This cover stands on the plastic flange of a clamp's sensor unit, amid weld spatter, and is filled with resin once fitted; 1,500 a year. From the flange's top, x along the clamp and y across, it covers a board from x -6.3 to 6.3 and y -20.2 to 2.7, its corner beyond x -0.8 and y -6.2 cut away to leave room round the screw, with parts up to 8.5 mm high and lamps round x 2.5, y -12.6 that must show above and at the +x side through a glued window; an M5 x 20 screw goes down at x 4, y -1.5 into an insert flush with the flange, 6 mm deep. A connector's 6 mm square neck, already in place at z 9.75, leaves toward +y at y 6.5 between a collar and a shoulder 2.15 mm apart. Under the neck a tongue on the flange, 7.66 mm wide at its foot and 6.83 at its top, closes the way out up to z 6.75. Neighbours limit x to between -10 and 10.2.

A box open at the bottom suits injection moulding: it parts at its rim, and the walls of the box lean 1° for release. I choose PBT-GF30, stiff and heat-resistant enough for spatter. Walls are 1.8 mm, the box 17.2 x 29 and 17 high. Low panels on its sides thicken the wall to 3 mm at -x and 2.7 at +x, and make the whole 19.3 wide, from x -9.8 to 9.5.

The connector is there first, so the notch for its neck runs down to the rim and the housing drops over it. The notch's sides lean 3.5°, since the mould's halves shut on each other there. The wall then sits between collar and shoulder and holds the connector.

The screw's head sits 14.5 above the flange, which puts 5.5 mm of thread into the insert. A tube around the screw keeps the resin out.

Over the lamps a seat 1 mm deep runs across the top and 7 mm down the side. Its opening, 9.6 wide, starts at x -1 and passes the light upward. Cut through the top alone, it would leave 0.8 mm of closed wall behind the window at the +x side, and the lamps wouldn't show there. So it runs on over the edge and down that side to z 11.5, narrowing downward to 8.9 with sides that lean 3.5° like the notch's, and the light reaches the side of a translucent window. The resin is poured through the top of the opening while tape on the seat closes the side; then the tape comes off and the window is glued on.

The model, in CadQuery:

```python
"""Cartridge housing. Stands on z = 0, on the flange."""

import math
import cadquery as cq

CLEAR = {2.2: 2.4, 2.5: 2.9, 3: 3.4, 5: 5.5, 6: 6.6}
DRAFT, SHUT_OFF = 1, 3.5  # degrees on walls, and where the mould's halves meet
FLANGE_T = 4
FLANGE_M = 5
HOUSING_SCREW = (4, -1.5)
HOUSING_L, HOUSING_FROM, HOUSING_TO, HOUSING_H, WALL = 17.2, -22.5, 6.5, 17, 1.8
HOUSING_R, SCREW_SEAT_Z, SCREW_SEAT_D, SCREW_TUBE_D = 2, 14.5, 9.2, 8.2
PANEL_FROM, PANEL_H, PANEL_T = -7, 8.5, 1.2
ARCH_Y, ARCH_W, ARCH_H, HOUSING_EDGE = -18.5, 4.5, 5, 0.8  # the small boss low on the +x side; the bevel along the top edge at the -y end
LENS_Y = -14.3
LENS_W = 12
LENS_FROM = -5.5
LENS_DROP = 7
LENS_SEAT = 1
WINDOW_FROM, WINDOW_W, WINDOW_Z = -1, 9.6, 11.5  # the opening over the lamps: from this x over the +x edge, and down that side to this z
PLUG_Z = 13.75
NECK = 6


def drafted(x0, x1, y0, y1, height):
    """A rectangular block on z = 0 that narrows upwards."""
    return (
        cq.Workplane(origin=((x0 + x1) / 2, (y0 + y1) / 2, 0))
        .rect(x1 - x0, y1 - y0)
        .extrude(height, taper=DRAFT)
    )


def pocket(x0, x1, y0, y1, z, height, draft=DRAFT, radius=0):
    """A prism that narrows as it leaves the plane at z, its -x corners rounded; a negative height goes down."""
    inset = abs(height) * math.tan(math.radians(draft))
    start = cq.Sketch().rect(x1 - x0, y1 - y0)
    end = cq.Sketch().rect(x1 - x0 - 2 * inset, y1 - y0 - 2 * inset)
    if radius:
        start = start.vertices("<X").fillet(radius)
        end = end.vertices("<X").fillet(radius - inset)
    return (
        cq.Workplane(origin=((x0 + x1) / 2, (y0 + y1) / 2, z))
        .placeSketch(start, end.moved(cq.Location(cq.Vector(0, 0, height))))
        .loft()
    )


def stub(d, at, z, height, draft=DRAFT):
    """A round boss or core pin that narrows as it leaves the plane at z."""
    end = d / 2 - abs(height) * math.tan(math.radians(draft))
    return (
        cq.Workplane("XZ")
        .polyline([(0, 0), (d / 2, 0), (end, height), (0, height)])
        .close()
        .revolve(360, (0, 0, 0), (0, 1, 0))
        .translate((*at, z))
    )


def housing_skin(under=0):
    """The housing's outside, or what lies so far under it, standing on z = 0."""
    return (
        drafted(under - HOUSING_L / 2, HOUSING_L / 2 - under, HOUSING_FROM + under, HOUSING_TO - under, HOUSING_H - under)
        .edges(">Z")
        .edges(">X")
        .fillet(max(HOUSING_R - under, 0.5))
    )


def lens_zone(play, draft):
    """Where the lamp window lies on the housing."""
    return pocket(
        LENS_FROM - play, HOUSING_L, LENS_Y - LENS_W / 2 - play, LENS_Y + LENS_W / 2 + play,
        HOUSING_H - LENS_DROP - play, LENS_DROP + 1, draft,
    ).cut(housing_skin(LENS_SEAT))


def housing_room():
    """The inside of the housing, with the notch for the connector block's neck"""
    x, y = HOUSING_SCREW
    room = housing_skin(WALL)
    for half, height in ((SCREW_TUBE_D / 2, HOUSING_H), (SCREW_SEAT_D / 2 + 1.2, HOUSING_H - SCREW_SEAT_Z + 1.6)):  # the screw's tube, and the cup for its head
        room = room.cut(pocket(x - half, HOUSING_L, y - half, y + half, HOUSING_H, -height, 0.5, half - 0.01))
    notch_h = PLUG_Z + NECK / 2 - FLANGE_T
    return room.union(pocket(-NECK / 2 - 0.1, NECK / 2 + 0.1, HOUSING_TO - WALL - 1, HOUSING_TO, notch_h, -notch_h, -SHUT_OFF))


x, y = HOUSING_SCREW

arch = (
    cq.Sketch()
    .polygon([
        (ARCH_Y - ARCH_W / 2 - 0.1, 0),
        (ARCH_Y + ARCH_W / 2 + 0.1, 0),
        (ARCH_Y + ARCH_W / 2, ARCH_H),
        (ARCH_Y - ARCH_W / 2, ARCH_H),
        (ARCH_Y - ARCH_W / 2 - 0.1, 0),
    ])
    .vertices(">Y")
    .fillet(ARCH_W / 2 - 0.05)
)
boss = drafted(0, HOUSING_L / 2 + PANEL_T - 0.3, HOUSING_FROM, 0, ARCH_H + 1).intersect(
    cq.Workplane("YZ").placeSketch(arch).extrude(HOUSING_L)
)

top = HOUSING_FROM + HOUSING_H * math.tan(math.radians(DRAFT))
bevel = (
    cq.Workplane("YZ")
    .polyline([
        (top - HOUSING_EDGE, HOUSING_H - 2 * HOUSING_EDGE),
        (top + 2 * HOUSING_EDGE, HOUSING_H + HOUSING_EDGE),
        (top - HOUSING_EDGE, HOUSING_H + HOUSING_EDGE),
    ])
    .close()
    .extrude(HOUSING_L, both=True)
)

housing = (
    housing_skin()
    .union(drafted(HOUSING_L / 2 - 1, HOUSING_L / 2 + PANEL_T - 0.3, PANEL_FROM, HOUSING_TO - 0.6, PANEL_H))
    .union(drafted(-HOUSING_L / 2 - PANEL_T, 1 - HOUSING_L / 2, HOUSING_FROM + 1.5, HOUSING_TO - 1.5, PANEL_H + 1))
    .union(boss)
    .cut(bevel)
    .cut(housing_room())
    .cut(lens_zone(0.05, -DRAFT))
    .cut(pocket(WINDOW_FROM, HOUSING_L, LENS_Y - WINDOW_W / 2, LENS_Y + WINDOW_W / 2, HOUSING_H, WINDOW_Z - HOUSING_H, SHUT_OFF, 1))
    .cut(stub(SCREW_SEAT_D, HOUSING_SCREW, HOUSING_H, SCREW_SEAT_Z - HOUSING_H))
    .cut(pocket(x, HOUSING_L, y - 3.2, y + 3.2, HOUSING_H, SCREW_SEAT_Z - HOUSING_H))
    .cut(stub(CLEAR[FLANGE_M] + 0.1, HOUSING_SCREW, SCREW_SEAT_Z, -SCREW_SEAT_Z, 0.6))
)

result = housing
```
